- Guides a sprung bush that carries the free end of a rotating plate holder, and fixes it to a sheet-steel upright.
- Datum: the upright's face on the holder side, on the axis. Plus is toward the holder.
- Upright: 2 mm thick, hole 16.6 mm.
- Bush: 10 mm across for its first 4.5 mm, then 12.3 mm, 10.5 mm long in all. Its front face runs at +6. It moves back up to 7 mm, and must be stopped 1.5 mm forward when the holder is out.
- Holder: its end face runs at +10.5 and must stop against this part after 6.5 mm of travel. Its 5.9 mm spindle enters the bush.
- Cap behind the upright: M16 x 1 internal thread 8.5 mm deep, then 15 mm bore, closed 11 mm behind the sheet.
- Loads: 9 N radial, up to 27 N of hand push.
- 1,000 a year.

Every working surface is round and on one axis, so this is a turned part, in aluminium with a black anodised finish.

The 20 mm flange is 4 mm thick because the holder must stop at +4. Inside it, a 1 mm lip with a 10.4 mm mouth lets the bush's nose through and catches its shoulder at +3, which gives the 1.5 mm of forward travel. The 12.5 mm bore runs to 12 mm behind the datum, so the bush, whose tail reaches 11.5 mm, stays guided over the whole stroke.

A 16.4 mm pilot centres the body in the upright. It is 1.8 mm long, less than the sheet, so flange and cap clamp on steel. Behind it a 1.5 mm relief lets the M16 x 1 thread run out cleanly. The tail is 14.6 mm across to pass into the cap's bore. A 0.3 mm chamfer leads the bush in from behind.

The model, in FreeCAD:

```python
"""Idler body. The origin is the brief's datum, but z runs away from the holder: the brief's +4 is z = -4 here."""

import FreeCAD as App
import Part
from FreeCAD import Vector

BASE_T = 2
IDLER_HOLE = 16.6
CHAMFER = 0.5
LEAD_IN = 0.3
KNOB_D, KNOB_L = 20, 4
IDLER_PILOT_D, IDLER_PILOT_L = IDLER_HOLE - 0.2, BASE_T - 0.2
IDLER_THREAD, IDLER_THREAD_L, IDLER_RELIEF = 16, 9, 1.5  # M16 x 1
IDLER_L, IDLER_TAIL_D, IDLER_BORE, IDLER_LIP, IDLER_MOUTH = 12, 14.6, 12.5, 1, 10.4


def rod(d, z0, z1):
    return Part.makeCylinder(d / 2, z1 - z0, Vector(0, 0, z0))


def rim(part, d, z):
    return [e for e in part.Edges if isinstance(e.Curve, Part.Circle) and abs(e.Curve.Radius - d / 2) < 0.01 and abs(e.Curve.Center.z - z) < 0.01]


body = rod(KNOB_D, -KNOB_L, 0).multiFuse([
    rod(IDLER_TAIL_D, 0, IDLER_L),
    rod(IDLER_PILOT_D, 0, IDLER_PILOT_L),
    rod(IDLER_THREAD, IDLER_PILOT_L + IDLER_RELIEF, IDLER_THREAD_L),
]).removeSplitter()
body = body.makeChamfer(CHAMFER, rim(body, KNOB_D, -KNOB_L))
body = body.makeChamfer(0.65, rim(body, IDLER_THREAD, IDLER_THREAD_L))
body = body.cut(rod(IDLER_BORE, IDLER_LIP - KNOB_L, IDLER_L))
body = body.cut(rod(IDLER_MOUTH, -KNOB_L, IDLER_L))
body = body.makeChamfer(LEAD_IN, rim(body, IDLER_BORE, IDLER_L))

result = body
Part.show(result)
```
